The front panel of a robot's column is a 3 mm painted ABS sheet that leans back 6°. It stands well ahead of the aluminium uprights that carry it. At two points of equal height something must bridge that distance and take the fixing; 200 a year.

- Upright: plumb front face, 20 mm wide, with an M5 T-nut in its middle slot. The slot is 6.2 mm deep; behind the nut, a 5.2 mm hole in its floor takes the screw's tip, down to 16 mm from the front face.
- Measured level at the fixing's axis, the panel's inner face is 48.4 mm ahead of the upright.
- The panel has a 12 mm hole on the same axis. The piece stays with the panel when that comes off, and must place itself in the hole.
- The screw is driven from the front; its head is 8.5 mm across and must not stand proud.
- Load: a 150 N push by hand on the panel.
- Whoever fits it must see which way up its slope belongs.

The piece is a hollow post with one square end and one leaning end. Powder printing in PA12 makes the 6° face, the spigot and the deep bore together, which would take several set-ups on a lathe and a mill.

The post is 18 mm across, so it stands fully on the 20 mm upright. A spigot of 11.6 mm enters the panel's hole and ends 0.5 mm under the skin; the leaning shoulder round it is the bonding face.

Inside, a 9.2 mm bore runs down to a floor 4.5 mm thick. The screw's head lies on that floor, close to the upright, so a short M5 x 16 reaches the T-nut and the panel itself is not clamped. At the bored section 150 N is under 1 MPa.

A 1 mm flat along the top shows which way up the slope belongs.

The model, in FreeCAD:

```python
"""Lower grey boss. Its square end stands on the upright at z = 0; z runs forward to the panel, and y is up on the robot."""

import math
import FreeCAD as App
import Part
from FreeCAD import Vector

WALL = 3  # all outer shells
BOSS_HOLE = 12
KNEE_Y = -59
KNEE_Z = 496
LEAN = 6
UPRIGHT_Y = 47
UPRIGHT_D = 40
UPRIGHT_FRONT = UPRIGHT_Y - UPRIGHT_D / 2
GREY_SCREW_ZS = (825, 1220)
BOSS_FLOOR, BOSS_PLAY, BOSS_RIM = 4.5, 0.4, 1.2  # each boss has a spigot in its shell's hole
CLEARANCE = {3: 3.4, 4: 4.5, 5: 5.5, 6: 6.6, 8: 9}


def sin(degrees):
    return math.sin(math.radians(degrees))


def cos(degrees):
    return math.cos(math.radians(degrees))


def tan(degrees):
    return math.tan(math.radians(degrees))


def drill(piece, place, d, depth):
    """A hole into the piece, along -z of the place."""
    return piece.cut(Part.makeCylinder(d / 2, depth, place - Vector(0, 0, depth)))


def grey_y(z, depth=0):
    return KNEE_Y + (z - KNEE_Z) * tan(LEAN) + depth / cos(LEAN)


def boss_spigot(piece, wall, hole):
    """Adds the spigot that stands in the shell's hole, a little under its skin. wall is the shell's outer face."""
    base = wall.multVec(Vector(0, 0, -0.5 - WALL))
    axis = wall.Rotation.multVec(Vector(0, 0, 1))
    spigot = Part.makeCylinder((hole - BOSS_PLAY) / 2, WALL, base, axis)
    return piece.fuse(spigot).removeSplitter()


def boss_bore(piece, length, hole, screw):
    """Makes the boss a cup, in whose floor the shell's screw lies."""
    mouth = Vector(0, 0, length + 2 * WALL)
    piece = drill(piece, mouth, hole - BOSS_PLAY - 2 * BOSS_RIM, length + 2 * WALL - BOSS_FLOOR)
    return drill(piece, mouth, CLEARANCE[screw], length + 2 * WALL)


def boss_flat(piece, length, radius):
    """A flat on top, by which the boss is held the right way up."""
    return piece.cut(Part.makeBox(2 * radius, 1, length + WALL, Vector(-radius, radius - 1, 0)))


def leaning_boss(length, radius, lean):
    """A boss whose end leans with its panel."""
    piece = Part.makeCylinder(radius, length + 2)
    beyond = Part.makeCylinder(2 * radius, radius, Vector(0, 0, length), Vector(0, sin(lean), cos(lean)))
    return boss_flat(piece.cut(beyond), length, radius)


length = UPRIGHT_FRONT - grey_y(GREY_SCREW_ZS[0], WALL)
hole = BOSS_HOLE
screw = 5
lean = LEAN

wall = App.Placement(Vector(0, 0, length + WALL / cos(lean)), App.Rotation(Vector(1, 0, 0), -lean))
boss = leaning_boss(length, hole / 2 + 3, lean)
boss = boss_spigot(boss, wall, hole)
boss = boss_bore(boss, length, hole, screw)

result = boss
Part.show(result)
```
